Each phase of a line reactor needs one coil of 2.45 mH that carries 7.5 A at 60 Hz without a break, in cabinet air up to 50 °C; that makes 60,000 coils a year. The coil sits on a bobbin whose tube measures 19.6 x 26 outside, with 1.8 corner radii, between flanges 43.4 apart that stand 8.7 proud at the sides and 6.25 at front and back. Inside is a steel leg of 16 x 23 with a 1.05 gap at its end. Both wire ends must leave at the same end of the bobbin, through slots 4 to either side of the middle, and one coil may lose about 8 W.

Both ends at one flange means an even number of layers. Two layers of 31 turns make 62. The plain gap then gives 62² x µ0 x 368/1.05 = 1.7 mH, and fringing and leakage should lift that to about 2.43 mH, to be tested. Peak flux density in the leg is 1.14 T.

The wire is 1.25 mm enamelled copper at a pitch of 1.35. A layer climbs one pitch more than it has turns, so it needs 32 x 1.35 = 43.2 of the 43.4 between the flanges. At about 97 mm a turn the wire is 6.0 m long and has 0.084 ohm, which loses 4.7 W cold and about 6.4 W hot. The build is only 2.75, so the outer layer lies open to the air. The coil is wound by machine, then dipped in varnish and baked so that no turn can buzz.

CAD program (build123d, mm):

```python
"""Winding."""

from build123d import *

PLAY = 0.1
CORNER = 0.5
STACK = 23
LEG_W = 16
STRAP_T = 0.6
BORE_X, BORE_Y, TUBE_T = LEG_W + STRAP_T + 4 * PLAY, STACK + 4 * PLAY, 1.3
TUBE_R = CORNER + TUBE_T
TUBE_X, TUBE_Y = BORE_X + 2 * TUBE_T, BORE_Y + 2 * TUBE_T
TURN_PITCH = 1.35
LAYER_TURNS = 31
BUILD = 2.75
CROWN = 0.4
COIL_H = (LAYER_TURNS + 1) * TURN_PITCH  # a layer climbs by one pitch more than it has turns

inner, groove, low = TUBE_X / 2, TUBE_X / 2 + BUILD - CROWN, -COIL_H / 2
with BuildPart() as winding:
    with BuildSketch(mode=Mode.PRIVATE) as eye:
        RectangleRounded(TUBE_X, TUBE_Y, TUBE_R)
    with BuildSketch(Plane.XZ):
        with BuildLine():
            Polyline((groove, low), (inner, low), (inner, -low), (groove, -low))
            for turn in range(LAYER_TURNS + 1):  # the outer turns, drawn level
                z = low + turn * TURN_PITCH
                ThreePointArc((groove, z), (groove + CROWN, z + TURN_PITCH / 2), (groove, z + TURN_PITCH))
        make_face()
    sweep(path=eye.wire())

result = winding.part
```
